This part hangs the right wheel's gearmotor under the side rail of a small classroom robot car. 10,000 are needed a year.

Datum: the rail's underside at the first of its last four holes; x rearward, y outboard, z up.

- Rail: 12.5 mm wide, M4 holes at x 0, 12.7, 25.4 and 38.1. The nuts below are 3.7 mm high.
- Gearbox: its output face is at y 8 and its body lies inboard, with the motor's socket from x -16 to 35.1 and z -28.4 to -5.6.
- Its M3 screws are at x 3.6, z -8.25 and -25.75, with nuts in the gearbox. A 4 mm locating peg stands out 2 mm at x 13.1, z -17.
- The wheel turns about x 24.1, z -17. Its 9 mm hub starts 1 mm outside the output face, and its rim at y 12.5.
- Worst load: 9 N sideways at the tyre's foot, z -52.
- Children handle it.

The rail is horizontal and the gearbox face upright, so an angle joins them. I stamp and bend it from 1.2 mm S355 in a progressive die, then tumble and powder coat it. Flange and nut take 4.9 mm of the 5.6 mm above the gearbox.

The flange follows the rail's four holes, and screws in the first and last hold it straight. The leg is 19.5 mm wide and stops 6.5 mm short of the axle, 2 mm clear of the hub. It has two 3.4 mm screw holes and a 4.5 mm hole for the peg.

The bend lies along the coil's rolling direction, so its inside radius is 2.7 mm. A 1.5 mm relief at each end keeps it from tearing the flange. The upper screw hole's edge stays 2.65 mm from the bend.

The knock gives 9 x 43.8 = 394 N mm at that hole. On 3.9 mm³ this is 102 MPa, against a yield of 355.

CAD program (CadQuery, mm):

```python
"""Right bracket. An angle under the rail; its origin is the underside of the first screw hole."""

import math
import cadquery as cq

PITCH = 12.7
STRIP_W = 12.5
STRIP_CORNER = 2
STRIP_HOLE = 4.4  # for M4 screws, with room for the powder coat
RAIL_HOLES = 11
RAIL_Y = (RAIL_HOLES - 1) * PITCH / 2
REAR_X = (RAIL_HOLES - 1) * PITCH
RAIL_Z = 52  # underside of the rails
AXLE_X, AXLE_Z = 113, 35
FACE_Y = 71.5  # output faces of the two wheel gearboxes
BRACKET_T = 1.2
BEND_R = 2.7  # inside; this wide because the bends lie along the coil's rolling direction
BRACKET_HOLES = 4  # in line with the rail's last four; the first and the last take screws
BRACKET_X = REAR_X - (BRACKET_HOLES - 1) * PITCH
LEG_FROM, LEG_TO = -26, -6.5  # along the gearbox, from the output shaft
LEG_BELOW = 13  # below the axle
LEG_Y = FACE_Y - RAIL_Y
LEG_AXLE = (AXLE_X - BRACKET_X, AXLE_Z - RAIL_Z + BRACKET_T)  # the axle, in the bracket's x and z
INSIDE_R = 0.5
MOUNT_CLEAR = 3.4  # for M3 screws
PEG_CLEAR = 4.5
RELIEF_W = 1.5  # beside a bend; its round end lies past the bend's start
MOUNT_X = -20.5
MOUNT_SPAN = 17.5
MOUNTS = [(MOUNT_X, side * MOUNT_SPAN / 2) for side in (-1, 1)]
PEG_X = -11

axle_x, axle_z = LEG_AXLE
x0, x1, bend_y = axle_x + LEG_FROM, axle_x + LEG_TO, LEG_Y - BEND_R
t, toe = BRACKET_T, axle_z - LEG_BELOW

notch = (
    cq.Workplane("XY")
    .moveTo(x0 - RELIEF_W, STRIP_W)
    .lineTo(x0 - RELIEF_W, bend_y)
    .threePointArc((x0 - RELIEF_W / 2, bend_y - RELIEF_W / 2), (x0, bend_y))
    .lineTo(x1, bend_y)
    .threePointArc((x1 + RELIEF_W / 2, bend_y - RELIEF_W / 2), (x1 + RELIEF_W, bend_y))
    .lineTo(x1 + RELIEF_W, STRIP_W)
    .close()
    .extrude(t)
)
flange = (
    cq.Workplane("XY", origin=((BRACKET_HOLES - 1) * PITCH / 2, 0, 0))
    .rect((BRACKET_HOLES - 1) * PITCH + STRIP_W, STRIP_W)
    .extrude(t)
    .edges("|Z")
    .fillet(STRIP_CORNER)
    .cut(notch)
    .edges(
        cq.selectors.BoxSelector(
            (x0 - RELIEF_W - 0.1, STRIP_W / 2 - 0.1, 0.1),
            (x1 + RELIEF_W + 0.1, STRIP_W / 2 + 0.1, t - 0.1),
        )
    )
    .fillet(INSIDE_R)
)
holes = (
    cq.Workplane("XY", origin=((BRACKET_HOLES - 1) * PITCH / 2, 0, 0))
    .rarray(PITCH, 1, BRACKET_HOLES, 1)
    .circle(STRIP_HOLE / 2)
    .extrude(t)
)
flange = flange.cut(holes)

bend_z = -BEND_R
inner = BEND_R * math.sqrt(0.5)
outer = (BEND_R + t) * math.sqrt(0.5)
leg = (
    cq.Workplane("YZ", origin=(x0, 0, 0))
    .moveTo(bend_y, 0)
    .threePointArc((bend_y + inner, bend_z + inner), (LEG_Y, bend_z))
    .lineTo(LEG_Y, toe)
    .lineTo(LEG_Y + t, toe)
    .lineTo(LEG_Y + t, bend_z)
    .threePointArc((bend_y + outer, bend_z + outer), (bend_y, t))
    .close()
    .extrude(x1 - x0)
    .faces("<Z")
    .edges("|Y")
    .fillet(STRIP_CORNER)
)

leg_face = cq.Workplane("XZ", origin=(axle_x, LEG_Y, axle_z))
mount_holes = leg_face.pushPoints(MOUNTS).circle(MOUNT_CLEAR / 2).extrude(-t)
peg_hole = leg_face.center(PEG_X, 0).circle(PEG_CLEAR / 2).extrude(-t)

result = flange.union(leg).cut(mount_holes).cut(peg_hole)
```
